- Part: back half of the right arm of a toy robot, 50,000 a year. It closes the arm over the shoulder's tongue and the hand, and all screws enter from its side.
- Axes: x to the robot's left from its midline, so this arm lies at negative x; y to the rear; z up from the floor. Seam at y = 0.
- The shoulder's seat passes through (−61, 0, 171), facing outward and 15° down. Its tongue is 14 mm long, 12.6 mm wide and 5.6 mm fore and aft at the tip.
- Thread-forming screws, 2.9 mm with 5.5 mm heads, run along y: at (−69.7, 168.7) through the tongue, 16 mm long; at (−92, 139), 9.5 mm long.
- At the second screw, the front half's boss stands 1.2 mm over the seam, 5.7 mm across.
- The hand's neck lies at x −97 to −94.5 and reaches back to y = 3. It passes an end face at z = 123, and its head starts at z = 125.3.
- Two 2.8 mm panel pegs lie in the seam, 16 mm apart about (−90, 0, 147); their axes point outward and 19° up.
- The arm must survive a 90 N pull.

Because the screws enter here, their wells shape this half. It is a 2 mm ABS shell, moulded with 1.5° of draft from the seam, and the wells open straight to the rear so that they need no slide.

Each well is 6.4 mm across at its floor, wide enough for the 5.5 mm head, in a 9 mm sleeve. The head bears on 2 mm of plastic. The upper sleeve ends on the tongue's rear face and clamps it. A rib holds the tongue again near its tip, so the arm can't rock about the screw.

The lower sleeve has a 6.3 mm socket for the front half's boss. It lines up the seam before the screw pulls it shut.

The wrist's end wall is notched to y = 3.05 for the hand's neck and lies under its head, so a pull on the hand doesn't depend on glue. Half-round notches in the seam take the panel's pegs.

The model, in CadQuery:

```python
"""Right rear arm."""

import math
import cadquery as cq

WALL = 2
DRAFT = 1.5  # of the sculpted shells
RIB_DRAFT = 0.7  # of bosses, ribs and bores
LEAN = math.tan(math.radians(RIB_DRAFT))
PEG_HOLE = 2.9
BIG = dict(clear=3.2, boss=6, well=6.4, sleeve=9)  # thread-forming pan heads
SPIGOT, FLOOR = 1.2, 2  # a boss enters its sleeve so far, and the screw's head bears on such a floor
Y, Z = cq.Vector(0, 1, 0), cq.Vector(0, 0, 1)
UPRIGHT = cq.Plane((0, 0, 0), Z, Y)
SHOULDER = cq.Vector(61, 0, 171)
SHOULDER_DROOP = 15
SHOULDER_BALL, SHOULDER_BALL_AT = (27, 24), (66, 0, 172)
TONGUE = (13, 6, 14)
TONGUE_SCREW = 9
ARM = [(120, 82, 111, -24, 16, 2.2), (135, 73, 109, -22, 19, 2.2), (146, 64, 105, -21, 21, 2.2), (160, 60, 99, -20, 21, 2.1), (178, 58, 88, -16, 17, 2)]
ARM_SCREW, WRIST_Z = (92, SPIGOT, 139), 123
FOREARM_AT, FOREARM_RISE, FOREARM_PEGS = (90, 0, 147), 19, [(-8, 0), (8, 0)]
HAND_X = 97
WRIST_TONGUE, WRIST_T = (-11, 3), 2.5


def sin(degrees):
    return math.sin(math.radians(degrees))


def cos(degrees):
    return math.cos(math.radians(degrees))


def tan(degrees):
    return math.tan(math.radians(degrees))


def rib(at, x0, x1, y0, y1, z0, z1):
    """A drafted block on the plane at: that size at z0, and growing toward z1."""
    wide, deep, grow = x1 - x0, y1 - y0, 2 * LEAN * abs(z1 - z0)
    return (
        cq.Workplane(at)
        .workplane(offset=z0)
        .center((x0 + x1) / 2, (y0 + y1) / 2)
        .rect(wide, deep)
        .workplane(offset=z1 - z0)
        .rect(wide + grow, deep + grow)
        .loft(ruled=True)
    )


def spheroid(radius, pole, at):
    """A ball of that radius about Y through the point at, squeezed or drawn out to pole."""
    points = [(radius * sin(a) * (a < 180), -pole * cos(a)) for a in range(0, 181, 10)]
    return (
        cq.Workplane(cq.Plane(at, (-1, 0, 0), (0, 0, -1)))
        .spline(points, tangents=[(1, 0), (-1, 0)])
        .close()
        .revolve(360, (0, 0), (0, 1))
    )


def turned(at, profile):
    """A polygon of (radius, y), turned about Y through the point at."""
    return cq.Workplane("XY", origin=at).polyline(profile).close().revolve(360, (0, 0), (0, 1))


def gable(height, at, slope=1):
    """All that lies beyond height along X of the plane at, where that face falls off to both sides of the plane as a draft."""
    drop = 300 * tan(slope)
    return (
        cq.Workplane(cq.Plane(at.origin, at.xDir, at.yDir * -1))
        .polyline([(height - drop, -300), (height, 0), (height - drop, 300), (height + 400, 300), (height + 400, -300)])
        .close()
        .extrude(300, both=True)
    )


def sleeve(at, screw, reach=45, collar=SPIGOT + 1):
    r = screw["sleeve"] / 2
    return turned(at, [(0, -collar), (r, -collar), (r + LEAN * (reach + collar), reach), (0, reach)])


def well(at, screw, reach=45, collar=SPIGOT + 2):
    """What a sleeve lacks: the well, the screw's clearance and the socket for the boss."""
    socket, clear, wide = screw["boss"] / 2 + 0.15, screw["clear"] / 2, screw["well"] / 2
    return turned(at, [(0, -collar), (socket, -collar), (socket, 0), (clear, 0), (clear, FLOOR), (wide, FLOOR), (wide + LEAN * reach, reach), (0, reach)])


def spaced(points, count, step):
    """So many points at even steps along a finely drawn line; step(a, b) measures it."""
    run = [0]
    for a, b in zip(points, points[1:]):
        run.append(run[-1] + step(a, b))
    spots = [points[0]]
    for k in range(1, count - 1):
        s = run[-1] * k / (count - 1)
        i = max(j for j, r in enumerate(run) if r <= s)
        t = (s - run[i]) / (run[i + 1] - run[i])
        spots.append([a + (b - a) * t for a, b in zip(points[i], points[i + 1])])
    return [*spots, points[-1]], run[-1]


def arch(x, y0, y1, high, n, slope):
    """Half an outline across X at x, from y1 over the height high to y0. n: 2 an ellipse, 3 full. It leans in by slope, the draft."""
    y, half = (y0 + y1) / 2, (y1 - y0) / 2
    lean = min(slope * abs(high), 0.6 * half)
    rise = [sin(k / 2) ** (2 / n) if 0 < k < 360 else 0 for k in range(361)]
    fine = [(x, y + (half - lean * r) * math.copysign(abs(cos(k / 2)) ** (2 / n), cos(k / 2)), high * r) for k, r in enumerate(rise)]
    points, long = spaced(fine, 13, math.dist)
    ways = [cq.Vector(0, -lean, way * high).normalized() * (long / 12) for way in (1, -1)]
    return cq.Edge.makeSpline([cq.Vector(*p) for p in points], tangents=ways, parameters=list(range(13)), scale=False)


def row_at(rows, x):
    """The row at x, on curves that pass through the given ones and never overshoot them."""
    rates = [[(v - u) / (b[0] - a[0]) for u, v in zip(a, b)] for a, b in zip(rows, rows[1:])]
    slopes = [rates[0], *([2 * p * q / (p + q) if p * q > 0 else 0 for p, q in zip(a, b)] for a, b in zip(rates, rates[1:])), rates[-1]]
    k = min(max(sum(r[0] <= x for r in rows) - 1, 0), len(rows) - 2)
    h = rows[k + 1][0] - rows[k][0]
    t = (x - rows[k][0]) / h
    return [(1 + 2 * t) * (1 - t) ** 2 * a + t * (1 - t) ** 2 * h * p + t * t * (3 - 2 * t) * b + t * t * (t - 1) * h * q for a, b, p, q in zip(rows[k], rows[k + 1], slopes[k], slopes[k + 1])]


def sections(rows, wall, past):
    """Rows at even steps, set in by wall."""
    x0, x1 = rows[0][0] - wall / 2, rows[-1][0] + wall / 2
    fine = []
    for k in range(361):
        x = x0 + (x1 - x0) * (1 - cos(k / 2)) / 2
        before, here, after = (row_at(rows, x + d) for d in (-2, 0, 2))
        sides = [here[i] + wall * math.hypot(1, (after[i] - before[i]) / 4) * (1 if i % 2 else -1) + past * (i > 2) for i in range(1, 5)]
        fine.append((x, *sides, here[5]))
    return spaced(fine, 25, lambda a, b: math.hypot(b[0] - a[0], math.dist(a[1:5], b[1:5]) / 1.6))[0]


def lofted(rows, wall=0, draft=DRAFT):
    """The rear half of a smooth upright solid, through rows (x, y0, y1, z0, z1, n) and set in by wall.
    Its ends are square, and a room runs out through them; the half of a room reaches a little over the parting."""
    past = wall / 4
    rows = sections(rows, wall, past)
    near = [(rows[max(k - 1, 0)], rows[min(k + 1, len(rows) - 1)]) for k in range(len(rows))]
    slopes = [tan(draft) * min(math.hypot(1, max(abs(b[1] - a[1]), abs(b[2] - a[2])) / (b[0] - a[0])), 4) for a, b in near]
    # the rear arches and their mirror images close the outlines
    outlines = [cq.Wire.assembleEdges([arch(*r[:3], way * r[4], r[5], slope) for way in (1, -1)]) for r, slope in zip(rows, slopes)]
    skin = max(cq.Solid.makeLoft(outlines).Faces(), key=lambda f: f.Center().z)
    rims, ends = ([e for e in skin.Edges() if (abs(e.positionAt(0.5).z) < 1e-4) == flat] for flat in (True, False))
    chords = [cq.Edge.makeLine(e.startPoint(), e.endPoint()) for e in ends]
    borders = [rims + chords, *([e, chord] for e, chord in zip(ends, chords))]
    flats = [cq.Face.makeFromWires(cq.Wire.assembleEdges(edges)) for edges in borders]
    half = cq.Solid.makeSolid(cq.Shell.makeShell([skin, *flats])).fix()
    return cq.Workplane(obj=half.moved(cq.Location(cq.Plane((0, -past, 0), Z, Y))))


SHOULDER_AXIS = cq.Vector(cos(SHOULDER_DROOP), 0, -sin(SHOULDER_DROOP))


def shoulder_at(way=1):
    """X along the shoulder's axis, outward or inward, and Z to the rear."""
    return cq.Plane(SHOULDER, SHOULDER_AXIS * way, Y)


DOWN = cq.Plane((0, 0, 0), Z * -1, Y)
TONGUE_SEAT = SHOULDER + SHOULDER_AXIS * TONGUE_SCREW + Y * (TONGUE[1] / 2 - 0.1)
FOREARM = cq.Plane(FOREARM_AT, (sin(FOREARM_RISE), 0, -cos(FOREARM_RISE)), (cos(FOREARM_RISE), 0, sin(FOREARM_RISE)))


def arm_form(wall):
    """The rear half of the left arm, flat toward the shoulder seat and the wrist."""
    rear = cq.Workplane("XY", origin=(0, -wall / 4, 100)).box(150, 50 + wall / 4, 150, centered=False)
    cap = spheroid(*(r - wall for r in SHOULDER_BALL), SHOULDER_BALL_AT).intersect(rear)
    return (
        lofted(ARM, wall)
        .union(cap)
        .cut(gable(-0.5 - wall, shoulder_at(-1)))
        .cut(gable(-WRIST_Z - wall, DOWN))
    )


def arm_notches():
    """For the shoulder's tongue, the hand's tongue and the panel's pegs."""
    x, end = HAND_X, WRIST_TONGUE[1] + 0.05
    wide, thick, long = TONGUE
    return [
        rib(shoulder_at(), 0, 4, -wide / 2, wide / 2, thick / 2, -1),
        rib(shoulder_at(), long - 3, long + 1, -wide / 2, wide / 2, thick / 2 - 0.1, -1),
        rib(UPRIGHT, WRIST_Z - 1, WRIST_Z + 3.5, x - WRIST_T - 0.03, x + 0.03, end, -1),
        cq.Workplane(FOREARM).workplane(offset=6).pushPoints(FOREARM_PEGS).circle(PEG_HOLE / 2).extrude(14),
    ]


def tongue_rib():
    """It grips the tip of the shoulder's tongue"""
    return rib(shoulder_at(), TONGUE[2] - 2.2, TONGUE[2] - 0.4, -10, 10, -1.5, 45)


def make_left_rear_arm():
    room = (
        arm_form(WALL)
        .cut(tongue_rib())
        .cut(sleeve(TONGUE_SEAT, BIG, collar=0))
        .cut(sleeve(ARM_SCREW, BIG))
    )
    arm = arm_form(0).cut(room)
    for tool in [*arm_notches(), well(TONGUE_SEAT, BIG), well(ARM_SCREW, BIG)]:
        arm = arm.cut(tool)
    return arm


result = make_left_rear_arm().mirror("YZ")
```
